This is the lid that shuts two bellows necks into a clip on a finger. Measure from the air axis at the clip's middle.

The lower half reaches up to the axis, 17.5 mm long and 16 wide. Two hooks rise from it, 9 mm long, outer faces 5.65 mm from the middle. Their barbs reach out to 6.3 mm with undersides 4.5 mm above the axis, and their tips end at 7 mm.

The necks have 1 mm of wall when free, and are 12.2 mm outside once pushed on their fittings. A 10.6 mm ridge, 7.75 mm from the middle, stretches the wall to about 0.95 mm, and it needs squeezing there to 0.75 mm. Inside each end sit a 13.1 mm lip and, 4.75 to 5.75 mm from the middle, a hard flange of the same diameter that takes up to 27 N along the axis: 22.6 N from the air and 4.6 N from the folds, which a straight finger presses together. Sleeves brush over the top, so rise no more than 10 mm above the axis. A repairer must be able to open it undamaged. We need 180,000 a year.

The lid has to catch two hooks, press on two necks and come off again. I mould it in ABS, to the lower half's outline and up to 8 mm above the axis, with a crowned top and rounded shoulders for the sleeves.

Two windows of 9.5 x 3 mm go through the roof. They let the mould form the ledges under the barbs without a slide, and they leave 1 mm on the inner side of each hook, room for it to move when a small tool presses its tip inward. Each barb rests on about 0.55 mm of ledge. At the rim the room widens to just over 12.6 mm, the width across the barbs, so they find their way in.

The end openings are 12.1 mm, which gives the squeeze on the necks. Behind them the room widens to 13.4 mm for lip and flange, and ends in a step 0.2 mm behind the flange, which takes the thrust. The rim stops 0.2 mm above the axis, so the lid can be pressed past the catch.

The model, in build123d:

```python
"""Clip cover. Snaps over the hooks and shuts the necks of two bellows in."""

from math import radians, tan
from build123d import *

CLIP_LENGTH, CLIP_WIDTH = 17.5, 16
COVER_HEIGHT = 8
CROWN_WIDTH, SHOULDER_HEIGHT, SHOULDER_RADIUS = 6, 6.6, 1.2
CLIP_CORNER = 0.8
CLIP_SEAM = 0.2  # the necks hold the cover up against the barbs; it can be pressed so far past the catch
CLIP_END_WALL = 1.5
COVER_ROOM_WIDTH, COVER_ROOM_HEIGHT, LIP_ROOM = 11.6, 5.9, 13.4
WINDOW_LENGTH, WINDOW_INNER, WINDOW_OUTER = 9.5, 3.5, 6.5
LEAD_IN_WIDTH, LEAD_IN_HEIGHT = 12.8, 1.8  # for the barbs
LEDGE_HEIGHT = 4.5  # the hook's barb lies on it
HOOK_LENGTH = 9
SADDLE_DIAMETER = 12.1  # squeezes the neck of a bellows by a fifth on the ridge of its barb
DRAFT = 0.7
INSIDE_RADIUS = 0.5


def clip_plan():
    with BuildSketch() as plan:
        RectangleRounded(CLIP_LENGTH, CLIP_WIDTH, CLIP_CORNER)
    return plan.sketch


def cover_windows():
    with BuildPart() as windows:
        with BuildSketch(Plane.XY.offset(LEDGE_HEIGHT)):
            with GridLocations(0, WINDOW_INNER + WINDOW_OUTER, 1, 2):
                Rectangle(WINDOW_LENGTH, WINDOW_OUTER - WINDOW_INNER)
        extrude(amount=COVER_HEIGHT, taper=-DRAFT)
    return windows.part


def cover_room():
    """Wider at each end, for the lip of a neck and the flange of a fitting, which bears on the step."""
    inside = CLIP_LENGTH - 2 * CLIP_END_WALL
    with BuildPart() as ends:
        with BuildSketch():
            Rectangle(inside, CLIP_WIDTH)
            Rectangle(HOOK_LENGTH + 0.1, CLIP_WIDTH, mode=Mode.SUBTRACT)
        extrude(amount=COVER_HEIGHT, taper=DRAFT)
        Cylinder(LIP_ROOM / 2, CLIP_LENGTH, rotation=(0, 90, 0), mode=Mode.INTERSECT)
    with BuildPart() as room:
        with BuildSketch():
            Rectangle(inside, COVER_ROOM_WIDTH)
        extrude(amount=COVER_ROOM_HEIGHT, taper=DRAFT)
        fillet(room.edges().filter_by_position(Axis.Z, 1, COVER_HEIGHT), INSIDE_RADIUS)
        with BuildSketch():
            Rectangle(WINDOW_LENGTH, LEAD_IN_WIDTH)
        with BuildSketch(Plane.XY.offset(LEAD_IN_HEIGHT)):
            Rectangle(WINDOW_LENGTH - 0.2, COVER_ROOM_WIDTH - 0.2)
        loft()
        add(ends.part)
    return room.part


half = CLIP_WIDTH / 2
side = half - SHOULDER_HEIGHT * tan(radians(2 * DRAFT))
with BuildPart() as cover:
    extrude(Plane.XY.offset(CLIP_SEAM) * clip_plan(), amount=COVER_HEIGHT, taper=DRAFT)
    with BuildSketch(Plane.YZ) as crown:
        Polygon((-half, 0), (half, 0), (side, SHOULDER_HEIGHT), (CROWN_WIDTH / 2, COVER_HEIGHT), (-CROWN_WIDTH / 2, COVER_HEIGHT),
                (-side, SHOULDER_HEIGHT), align=None)
        fillet(crown.vertices().group_by(Axis.Y)[2], CLIP_WIDTH / 2)
        fillet(crown.vertices().group_by(Axis.Y)[1], SHOULDER_RADIUS)
    extrude(amount=CLIP_LENGTH, both=True, mode=Mode.INTERSECT)
    add([cover_room(), cover_windows()], mode=Mode.SUBTRACT)
    Cylinder(SADDLE_DIAMETER / 2, CLIP_LENGTH, rotation=(0, 90, 0), mode=Mode.SUBTRACT)

result = cover.part
```
